On the back of a welding robot's base, a 3 mm steel plate with the cable sockets closes an opening in a cast iron box, and this part seals the joint against grinding dust and oil mist. Measured from the centre of the opening, which is 132 × 68 mm with 6 mm corners, the plate is 166 × 98 mm with 6 mm corners and is held by six M5 screws at x = −75, 0 and 75 mm, y = ±41 mm. Both faces are flat, the plate has its own earth wire, so the joint needn't conduct, and 1,500 are needed a year.

The joint needs something soft that follows a painted sheet and a milled face, and that stands oil. NBR does both. One flat shape with a window and six holes suits a steel-rule die, which cuts it from the roll in a single stroke.

The sheet is 2 mm thick. The screws squeeze it to about 1.6 mm, a fifth of its thickness. The outline follows the plate and the window follows the opening, so the rubber is 15 to 17 mm wide all round and nothing hangs into the opening.

The holes are 5.5 mm for the M5 screws. At the middle screws 4.25 mm of rubber is left between hole and window, the narrowest place in the seal.

The part in OpenSCAD (millimetres):

```openscad
// Connector gasket, lying on z = 0. The centre of the opening is at x = 0, y = 95, not at the origin.

$fn = 96;

CLEAR = 5.5;
BOX_MID = 95;
BOX_MOUTH = [-66, 61, 66, 129, 6];
PANEL = [-83, 46, 83, 144, 6];
GASKET_T = 2;
PANEL_SCREWS = [for (y = [-75, 0, 75], z = [-41, 41]) [y, BOX_MID + z]];
eps = 0.01;

// [u0, v0, u1, v1, r]
module oblong(b) {
    offset(r = b[4])
        offset(delta = -b[4])
            translate([b[0], b[1]])
                square([b[2] - b[0], b[3] - b[1]]);
}

// Plain holes between two levels.
module pierce(spots, d, start, end) {
    for (at = spots)
        translate([at[0], at[1], start - eps])
            cylinder(d = d, h = end - start + 2 * eps);
}

difference() {
    linear_extrude(GASKET_T)
        oblong(PANEL);
    translate([0, 0, -eps])
        linear_extrude(GASKET_T + 2 * eps)
            oblong(BOX_MOUTH);
    pierce(PANEL_SCREWS, CLEAR, 0, GASKET_T);
}
```
